The two sides of a chiller's air duct also carry its 2 kg condenser, and 6,000 plates are needed a year. In mm, with y from the rear panel and z from the ground, each stands on the base at z 13.2 under a hood at 333, which have M4 clearance holes at y 50 and 106, 10 right of the plate's left face; 172 wide fans fill y 1 to 52 between the plates, 178 apart, and fins y 58 to 123. Copper tubes expanded to 8.05 pass through in rows of twelve, 25 apart, from z 37.75 at y 68.8 and 112.1 and from 25.25 at y 90.5, and are torch brazed 11 outside the right plate, which needs 20 mm holes for grommets at y 26, z 41 and 193, and 4.8 holes for cable mounts at y 48, z 73, 149, 225 and 301.

Each plate is a duct wall and a tube support in one. It is 120 mm deep, so it covers the gap between fans and fins and little air can slip in there; beside each fan 3 mm stay open, and so do the left plate's unused holes. The 36 tube holes are 8.05 mm, the size of the expanded tubes, which therefore grip the plate and need no other fixing. Lips 18 mm deep at top and bottom stiffen the sheet and hold M4 threads in drawn collars for the screws from base and hood. Both lips point the same way, and every plate has the grommet and cable mount holes, so one shape serves left and right. I punch and bend it from 1.21 mm galvanised steel. The sheet comes protected, and powder would scorch with the torch working 11 mm away.

The part in OpenSCAD (millimetres):

```openscad
// End plate, laid flat: x here is the brief's y, y is the brief's z, and z runs right from the plate's left face.

$fn = 96;

T = 1.21;  // all sheet steel; the inside radius of bends is the same
COLLAR = 1.2;
FOOT_H = 12;
DECK = FOOT_H + T;
FAN_ZS = [103, 255];
TUBE_PITCH = 25;
ROWS = 3;
TUBES = 12;
ROW_PITCH = TUBE_PITCH * sin(60);
EXPANDED = 8.05;  // the holes of fins and end plates, and the hairpins once they are expanded in them
FIN_Y = 58;
FIN_Z = 19;
FRAME_YS = [4, 124];
FRAME_TOP = 333;
FRAME_LIP = 18;
FRAME_SCREW_YS = [50, 106];
FRAME_SCREW_IN = 10;
FRAME_SCREW_D = 4;
PUSH_HOLE = 4.8;
SIDE_TIES = [for (up = [-30, 46], z = FAN_ZS) [48, z + up]];
LEAD_HOLE = 20;
LEAD_Y = 26;
LEAD_DROP = 62;
eps = 0.01;

PASSES = [for (row = [0 : ROWS - 1], k = [0 : TUBES - 1])
    [FIN_Y + (row + 0.5) * ROW_PITCH,
     FIN_Z + TUBE_PITCH * (row % 2 == 1 ? k + 0.25 : TUBES - k - 0.25)]];
LEAD_HOLES = [for (z = FAN_ZS) [LEAD_Y, z - LEAD_DROP]];

module rod(d, z0, z1, at = [[0, 0]]) {
    for (p = at)
        translate([p[0], p[1], z0])
            cylinder(d = d, h = z1 - z0);
}

// Outside of the bent sheet, with its two lower corners rounded.
module outline(height) {
    r = 2 * T;
    hull() {
        for (y = [DECK + r, FRAME_TOP - r])
            translate([y, r])
                circle(r);
        translate([DECK, r])
            square([FRAME_TOP - DECK, height - r]);
    }
}

// Bent sheet, with a lip at each end.
module folded() {
    translate([FRAME_YS[0], 0, 0])
        rotate([90, 0, 90])
            linear_extrude(FRAME_YS[1] - FRAME_YS[0])
                difference() {
                    outline(FRAME_LIP);
                    offset(delta = -T)
                        outline(FRAME_LIP + 2 * T);
                }
}

// Each place lies on the sheet's outer face and looks away from it.
module at_frame_screws() {
    for (y = FRAME_SCREW_YS, side = [[DECK, -1], [FRAME_TOP, 1]])
        translate([y, side[0], FRAME_SCREW_IN])
            rotate([-90 * side[1], 0, 0])
                children();
}

difference() {
    union() {
        folded();
        // Extruded and tapped holes
        at_frame_screws()
            rod(FRAME_SCREW_D + T, -T - COLLAR, -T / 2);
    }
    at_frame_screws()
        rod(FRAME_SCREW_D, -T - COLLAR - eps, eps);
    rod(EXPANDED, -eps, T + eps, PASSES);
    rod(LEAD_HOLE, -eps, T + eps, LEAD_HOLES);
    rod(PUSH_HOLE, -eps, T + eps, SIDE_TIES);
}
```
